An insulating plug for a furnace tube needs its open end shut, on the side that faces the 1,100 °C zone and enters the 122 mm quartz bore first. The plug's body ends in a ground fused-quartz rim, 110 mm outside and 105 mm inside, whose face is the datum. The closure may stand up to 10 mm beyond it. Squeezed fibre behind the closure pushes outward with about 5 kPa, and each pump-down adds up to 0.2 bar, as the body breathes only through a 1.5 mm vent in its other end. The joint must let no fibre out, and the leading edge must not scratch the bore. Rims vary from body to body by 1 to 2%. A hand glass shop makes 400 a year.

The rim is fused quartz, so the disc is cut from plate of the same glass and welded on all round. Because rims vary, each disc is cut to the measured rim of its own body, nominally 110 mm, and dressed flush after welding.

The load is 0.025 MPa over a mean rim radius of 53.75 mm. At 4 mm thick the stress is 1.19 × 0.025 × (53.75 / 4)² = 5.4 MPa, under the 6.8 MPa I allow quartz for lasting loads. At 3 mm it would be 9.5 MPa.

On the rim side a 1 mm bevel makes room for filler rod and leaves a 1.5 mm land on the 2.5 mm rim to seat the disc. On the hot side a 1.5 mm bevel leads into the tube, and both its edges are rounded to 1 mm so that no sharp corner touches the bore.

The part in build123d (millimetres):

```python
"""Closing disc. Plate with a rounded bevel that leads the block into the tube, and a bevel for the weld.

The hot face is on z = 0; the face that seats on the rim, the datum, is at z = 4.
"""

from build123d import *

BODY_D = 110
DISC_T = 4
LEAD_BEVEL = 1.5
DISC_EDGE_R = 1  # the flame of the rim weld rounds both edges of that bevel
SEAM_BEVEL = 1  # takes the filler rod of the rim weld, which is not drawn
STANDING = (Align.CENTER, Align.CENTER, Align.MIN)

with BuildPart() as disc:
    Cylinder(BODY_D / 2, DISC_T, align=STANDING)
    chamfer(disc.edges().sort_by(Axis.Z)[0], LEAD_BEVEL)
    fillet(disc.edges().filter_by(GeomType.CIRCLE).sort_by(Axis.Z)[:2], DISC_EDGE_R)
    chamfer(disc.edges().sort_by(Axis.Z)[-1], SEAM_BEVEL)

result = disc.part
```
